In a toy's cell bay, this part connects the minus end of a pair of button cells to a lead. A conical spring, 4.6 across at its base, is soldered to it and presses on the cell with 0.9 to 1.5 N.

Take x outwards from the bay's middle and y backwards from the body's seam. The bay's end wall runs from x 15.1 to 16.2. Its back edge, where the part goes on, is at y 14.1; the moulding's front edge is at y 2.25. The slot for the part is 4.8 wide. The cells end at x 13.55, and the spring's axis is at y 9.4.

The part must stay put when the cells are taken out. The lead is soldered on by hand, close to plastic that melts. Current is up to 60 mA. Two go into each toy, 400,000 a year.

A clip over the end wall needs no screw. I stamp and fold it from 0.15 phosphor bronze, which springs and solders well, and nickel plate it against the cells' corrosion.

The strip is 4.6 wide, as wide as the spring's base. Its inner leg is 7.6 long and backs the whole base; the wall behind it takes the spring's force.

The outer leg runs forward along the wall and narrows to a 2.4 tag. A step of about 0.8 in the tag snaps over the moulding's front edge, so the clip can't follow the cells out. The tag ends in free air, with a 1.0 eye for the lead 2.6 beyond the plastic, which keeps the iron away from it.

The wall is 1.1 thick. With legs 1.0 apart, the clip would be too tight for its step to hold: so close to the folds, the strip gives way by 0.05 a side only if the outer leg's front end swings out by more than the step's 0.8. The flat between the folds is therefore 0.6, which sets the legs 1.2 apart, and both folds are bent 2° further than the wall needs, so that the legs close on it. Before the clip goes on, its inner leg's end is only 0.75 from the outer leg, so the assembler must lift that end by 0.35 to get it over the wall's back edge.

The part in OpenSCAD (millimetres):

```openscad
/* Spring contact. A clip on the bay's end wall, which carries the cell spring.

Here x runs backwards from the tag's end, which sits at the brief's y -1.5.
z runs towards the bay's middle from the outer leg's outer face, at the brief's x 16.35.
The clip is drawn free, before the wall opens it.
*/

$fn = 96;
eps = 0.01;

SIDES = [1, -1];
DRAFT = 0.6;
PLAY = 0.1;
END_WALL = 1.1;
CONTACT_T = 0.15;
CONTACT_W = 4.6;
CONTACT_R = 0.3;
TAG_W = 2.4;

CLIP_PRESET = 2;  // degrees that each fold is bent further than the wall needs, so that the legs close on it
SPRING_LEGS = [15.5, END_WALL - 2 * CONTACT_R + PLAY, 7.6];
SPRING_BENDS = [90 + CLIP_PRESET, 90 - DRAFT + CLIP_PRESET];
SPRING_TAG = 4;
JOGGLE_BEND = 80;
SPRING_TIP_L = 2.9;
JOGGLE_RUN = (2 * CONTACT_R + CONTACT_T) * sin(JOGGLE_BEND) + CONTACT_T * cos(JOGGLE_BEND);
JOGGLE_RISE = (2 * CONTACT_R + CONTACT_T) * (1 - cos(JOGGLE_BEND)) + CONTACT_T * sin(JOGGLE_BEND);
EYE = [1, 1.1];  // diameter, distance from the tag's end

function along(a) = [cos(a), sin(a)];
function across(a) = [-sin(a), cos(a)];

// The line of a bent strip at height h in its thickness, from the end of its first leg on.
function strip_line(legs, bends, h, at, heading = 0, i = 0) =
    let (end = at + legs[i] * along(heading))
    i == len(bends) ? [end] :
    let (
        bend = bends[i],
        r = bend > 0 ? CONTACT_R + CONTACT_T - h : -CONTACT_R - h,
        centre = end + r * across(heading),
        n = ceil($fn * abs(bend) / 360),
        arc = [for (k = [0:n]) centre - r * across(heading + bend * k / n)]
    )
    concat(arc, strip_line(legs, bends, h, arc[n], heading + bend, i + 1));

// The section of a strip in x and z: its first leg lies along +x on z = 0, and a positive bend folds up.
module bent_strip(legs, bends) {
    under = concat([[0, 0]], strip_line(legs, bends, 0, [0, 0]));
    over = concat([[0, CONTACT_T]], strip_line(legs, bends, CONTACT_T, [0, CONTACT_T]));
    polygon(concat(under, [for (i = [len(over) - 1:-1:0]) over[i]]));
}

// The flats and bends of a strip with a joggle in its first leg.
joggled_legs = [
    SPRING_TIP_L,
    CONTACT_T,
    SPRING_LEGS[0] - SPRING_TIP_L - JOGGLE_RUN,
    SPRING_LEGS[1],
    SPRING_LEGS[2]
];
joggled_bends = concat([-JOGGLE_BEND, JOGGLE_BEND], SPRING_BENDS);

module contact() {
    difference() {
        translate([0, 0, JOGGLE_RISE])
            rotate([90, 0, 0])
                linear_extrude(CONTACT_W, center = true)
                    bent_strip(joggled_legs, joggled_bends);
        for (s = SIDES)
            translate([-eps, s > 0 ? TAG_W / 2 : -CONTACT_W, -0.5])
                cube([SPRING_TAG + eps, CONTACT_W - TAG_W / 2, JOGGLE_RISE + 1]);
        translate([EYE[1], 0, JOGGLE_RISE - 0.1])
            cylinder(d = EYE[0], h = 1, center = true);
    }
}

contact();
```
